Where a moving stem enters a vacuum housing, a metal bellows closes the gap, and this ring joins the bellows' fixed upper end to the housing. Taking the housing's flat underside as datum, a rubber ring lies there in a groove from 41 to 49 mm in diameter; a block below clamps the part in a recess 56 mm wide and 6 mm deep, which narrows to 53 mm beneath; and the bellows, of 0.1 mm steel foil, 50 mm outside and 34 mm inside, is welded on by its outer edge 8 mm down. The 28 mm stem swings up to 0.8 mm sideways inside, a second such recess lies 58 mm away centre to centre, the joint must leak less than 1e-9 Pa m³/s at up to 120 °C, and 600 parts a year are needed.

Foil of 0.1 mm has to be welded to a ring stiff enough to clamp, and that decides the shape. A solid edge would draw the heat away from the weld and the foil would burn first. I therefore cut a groove 0.9 mm wide and 1.5 mm deep into the 50 mm neck, which leaves a lip only 0.8 mm thick at the bellows.

The part is turned from 316L, which welds to the foil and needs no coating in vacuum.

Its clamped rim is 55.8 mm across and 6 mm thick, as deep as the recess. It rests on the ledge round the 53 mm opening with 1.4 mm on each side. The upper face is flat, since the seal's groove is in the housing, and it reaches 3.4 mm past the groove outside and 3.5 mm inside.

The 34 mm bore matches the bellows and leaves 3 mm round the stem, enough for its 0.8 mm swing.

The model, in CadQuery:

```python
"""Bellows flange. z = 0 is the lip's lower face, where the bellows is welded on; the housing's underside is at z = 8."""

import cadquery as cq

BELLOWS_D = 50
BELLOWS_BORE = 34
FLANGE_D = 56
FLANGE_T = 6
NECK_H = 2
WELD_LIP, RELIEF_D, RELIEF_W = 0.8, BELLOWS_D - 3, 0.9  # a thin lip takes the bellows' outer edge

relief = (
    cq.Workplane("XY")
    .workplane(offset=WELD_LIP)
    .circle(FLANGE_D / 2)
    .circle(RELIEF_D / 2)
    .extrude(RELIEF_W)
)

result = (
    cq.Workplane("XY")
    .circle(BELLOWS_D / 2)
    .extrude(NECK_H)
    .faces(">Z")
    .workplane()
    .circle((FLANGE_D - 0.2) / 2)
    .extrude(FLANGE_T)
    .faces(">Z")
    .workplane()
    .hole(BELLOWS_BORE)
    .cut(relief)
)
```
